Under the three doors on one side of a generator enclosure runs a sill. Measure along from the hood joint, up from the frame's top and inward from the wall's outer face, in millimetres.

The sill lies between a fixed panel that ends at 324 and a corner that starts at 1,890. The doors' lower edges are at height 67 and need a gap of 3. The frame has tapped M6 holes 36 in, at 420, 700, 1,080, 1,380 and 1,780 along.

Seal flanges on panel, corner and uprights end at height 66. They lie 20 to 22 in, and M5 screws at height 80 tie them to the sill at 334, 762, 1,007, 1,443.5 and 1,880 along. Separate 2 mm strips between the uprights carry the door seals, up to height 92, and need backing.

One upright and its two doors weigh about 20 kg (estimate). Rain and snow outside. 1,200 a year.

The sill joins the uprights to the frame and backs the lower run of the door seals. It is one length of 2 mm DC01, laser-cut, folded and powder-coated.

It is 1,564 mm long, 1 mm short of its neighbours at each end, and 64 mm high, which leaves the 3 mm gap under the doors. A 50 mm flange at the bottom lies on the frame, with five 7 mm holes for the M6 bolts.

The top edge folds back 22 mm and then up 28 mm, to height 92. That is 25 mm above the doors' lower edges, as far as the seal strips reach. At 22 mm it passes just behind the uprights' flanges, so it runs through unbroken and ties all of them together. The 2 mm strips then bring the seal's surface level with the uprights.

Five 5.5 mm holes take the M5 screws. If the loaded upright hangs on its two screws, each bears 98 / (5 × 2) = 10 MPa on the sheet.

The model, in build123d:

```python
"""Sill far. The origin lies on the wall's outer face at the frame's top, midway along the sill, 1,107 from the hood joint; x runs toward the hood, y up and z outward."""

import math
from build123d import *

NEAR, FAR = -1, 1
SIDES = (NEAR, FAR)
X, Y, Z = Vector(1, 0, 0), Vector(0, 1, 0), Vector(0, 0, 1)
STANDING = (Align.CENTER, Align.CENTER, Align.MIN)
CUT = Mode.SUBTRACT
CLEAR = {4: 4.5, 5: 5.5, 6: 7, 8: 9, 10: 11, 12: 13.5, 16: 18}
LENGTH, WIDTH = 1930, 940  # of the enclosure
HALF = WIDTH / 2
TANK_H = 635
FRAME_H = 153
DECK = TANK_H + FRAME_H
SKIN = 2
GAP = 3  # round each door
CORNER_GAP = 0.2  # between two flanges of one piece
DOOR_W = 442
DOOR_H = 952
DOOR_Z = DECK + 67
PANEL_W, POST_W = 324, 225
BAY_XS = (PANEL_W + GAP, PANEL_W + DOOR_W + POST_W + 3 * GAP, PANEL_W + 2 * DOOR_W + POST_W + 4 * GAP)  # the doors' edges toward the hood
MULLION_X = BAY_XS[2] - GAP / 2
CORNER_X = BAY_XS[2] + DOOR_W + GAP
STOP_DEPTH, STOP_LAP = 20, 25  # the flange that carries the seal: behind the face, and past the door's edge
STOP_W = STOP_LAP + GAP
WALL_FOOT, WALL_BOLT_Y = 50, 434


def seat(at, out, along=None):
    """A place whose z points along out, and whose x along along."""
    return Plane(origin=at, x_dir=along, z_dir=out).location


def on_wall(side, x, z, y=HALF):
    """On a long side, as seen from outside: x to the right, y up, z outward."""
    return seat((x, side * y, z), Y * side, X * -side)


SILL = {s: on_wall(s, (PANEL_W + CORNER_X) / 2, DECK) for s in SIDES}
JAMB_XS = (BAY_XS[0] + 7, BAY_XS[0] + DOOR_W - 7, BAY_XS[1] + 7, MULLION_X, BAY_XS[2] + DOOR_W - 7)
JAMB_SCREWS = [on_wall(s, x, z, HALF - STOP_DEPTH) for s in SIDES for x in JAMB_XS for z in (DOOR_Z + 13, DOOR_Z + DOOR_H - 13)]
WALL_SPOTS = [(x, s * WALL_BOLT_Y) for s in SIDES for x in (60, 270, 420, 700, 1080, 1380, 1780)] + [(x, y) for x in (36, LENGTH - 36) for y in (-370, 0, 370)]
WALL_BOLTS = [Pos(x, y, DECK + SKIN) for x, y in WALL_SPOTS if y]


def rect(x0, x1, y0, y1):
    """An outline whose edges 0 to 3 are bottom, right, top and left."""
    return [(x0, y0), (x1, y0), (x1, y1), (x0, y1)]


def profile(corners):
    """A face from corners (x, y), or (x, y, radius) where one is rounded."""
    points, runs = [Vector(c[0], c[1]) for c in corners], []
    for k, (p, c) in enumerate(zip(points, corners)):
        if len(c) < 3:
            runs.append([p])
            continue
        a, b = (points[k - 1] - p).normalized(), (points[(k + 1) % len(points)] - p).normalized()
        half = math.radians(a.get_angle(b)) / 2
        runs.append([p + a * (c[2] / math.tan(half)), p + (a + b).normalized() * (c[2] / math.sin(half) - c[2]), p + b * (c[2] / math.tan(half))])
    edges = []
    for run, after in zip(runs, runs[1:] + runs[:1]):
        if len(run) > 1:
            edges.append(Edge.make_three_point_arc(*run))
        if (after[0] - run[-1]).length > 1e-6:
            edges.append(Edge.make_line(run[-1], after[0]))
    return Face(Wire(edges))


def pad(plane, corners, depth, mode=Mode.ADD):
    extrude(plane * profile(corners), depth, dir=plane.z_dir, mode=mode)


def holes(place, fasteners, d, depth=12):
    """Holes in the piece that stands at place, under the fasteners' heads."""
    with Locations(*[place.inverse() * p * Pos(0, 0, -depth) for p in fasteners]):
        Cylinder(d / 2, depth, align=STANDING, mode=CUT)


def folded(line, t, radius=None):
    """The section of sheet that lies to the left of line, bent to an inner radius of one thickness unless another is given."""
    points, r = [Vector(p) for p in line], radius or t
    ways = [(b - a).normalized() for a, b in zip(points, points[1:])]
    face, back = [], []
    for p, a, b in zip(points, ways[:1] + ways, ways + ways[-1:]):
        q, turn = p + Z.cross(a + b) * (t / (1 + a.dot(b))), a.cross(b).Z
        radii = ((), ()) if abs(turn) < 1e-9 else ((r + t,), (r,)) if turn > 0 else ((r,), (r + t,))
        face.append((p.X, p.Y, *radii[0]))
        back.append((q.X, q.Y, *radii[1]))
    return face + back[::-1]


def sheet(outline, t, folds, closed=False):
    """Sheet with its outer face on z = 0 and flanges toward -z. folds gives, for an edge of the outline, the corners of its flange as (outward, down).
    Where two flanges meet, the corner is relieved; closed: those of a single leg run on until they all but touch."""
    points = [Vector(p) for p in outline]
    count = len(points)
    ways = [(b - a).normalized() for a, b in zip(points, points[1:] + points[:1])]
    setback = [2 * t * math.tan(math.atan2(folds[k][0][1], folds[k][0][0]) / 2) if k in folds else 0 for k in range(count)]
    flat = [p + (ways[k] * setback[k - 1] - ways[k - 1] * setback[k]) / ways[k - 1].cross(ways[k]).Z for k, p in enumerate(points)]
    corners = [[p - ways[k - 1] * (t / 2), p + ways[k] * (t / 2)] if setback[k] and setback[k - 1] else [p] for k, p in enumerate(flat)]
    pad(Plane.XY.offset(-t), [(p.X, p.Y) for corner in corners for p in corner], t)
    for k, legs in folds.items():
        out, start, following = ways[k].cross(Z), corners[k][-1], (k + 1) % count
        root, length = start + out * setback[k], (corners[following][0] - start).length
        pad(Plane(root, out, ways[k]), folded([(-setback[k] - t, 0), (0, 0), *legs], t), length)
        if closed and len(legs) == 1:
            a, b = ((t / 2 + t * math.tan(math.radians(ways[j - 1].get_angle(ways[j])) / 2) - CORNER_GAP) * (len(corners[j]) > 1) for j in (k, following))
            pad(Plane(root - ways[k] * a, out, ways[k]), rect(-t, 0, 2 * t, legs[0][1]), a + length + b)


place = SILL[FAR]
height = DOOR_Z - GAP - DECK
bolts = WALL_BOLTS

reach, depth = (CORNER_X - PANEL_W) / 2 - 1, STOP_DEPTH + SKIN
with BuildPart() as part:
    sheet(rect(-reach, reach, 0, height), SKIN, {0: [(0, WALL_FOOT)], 2: [(0, depth), (STOP_W, depth)]})
    holes(place, bolts, CLEAR[6])
    holes(place, JAMB_SCREWS, CLEAR[5])

result = part.part
```
